A slim mast carries the control panel and lamps of a warehouse tugger. Its foot has to join the tube to the vehicle's top plate.

Datum: the mast's axis, on the top plate.

- Mast: stainless tube, 38 mm outside. It stands on the top plate, and its cable passes down inside.
- A stainless sleeve, 48 mm outside, surrounds the tube just above this piece and is joined to it.
- Top plate: steel, 8 mm thick, four M8 threads on a 70 mm circle.
- The polished deck round the foot has an opening of 92 mm.
- People lean on the panel: 100 N, 664 mm above the top plate, from any side.
- The mast must come off with hand tools for repair.
- In full view, wiped down often. 200 a year.

A round plate welded to the tube meets this. The sleeve covers this joint from above, so the weld runs underneath, round the tube's end, and is ground flush to let the foot lie flat on the top plate. The plate is 304, like the mast, so neither weld rusts, and the sleeve's, which is in view, polishes to one surface.

At 90 mm it fills the deck's opening with 1 mm all round. The bore of 38.4 mm lets the tube slip through and stand on the top plate itself. Four 9 mm holes take M8 screws, whose 13 mm heads clear the sleeve by 4.5 mm and stay inside the rim.

Leaning brings 100 × 0.664 = 66 N m. At worst the mast tips straight away from one screw, which then carries about 500 N. That acts 11 mm outside the sleeve; on a strip 20 mm wide and 8 mm thick it gives 5,500 / 213 = 26 MPa. The plate thus stays flat and the mast doesn't wobble.

The blank is laser-cut and tumbled, then polished with the finished mast.

The model, in CadQuery:

```python
"""Mast flange."""

import cadquery as cq

MAST_D = 38
FLANGE_D, FLANGE_T, FLANGE_PCD = 90, 8, 70
CLEAR = {3: 3.4, 4: 4.5, 5: 5.5, 6: 6.6, 8: 9}


result = (
    cq.Workplane("XY")
    .circle(FLANGE_D / 2)
    .circle((MAST_D + 0.4) / 2)
    .extrude(FLANGE_T)
    .faces(">Z")
    .workplane(origin=(0, 0, FLANGE_T))
    .polarArray(FLANGE_PCD / 2, 45, 360, 4)
    .hole(CLEAR[8])
)
```
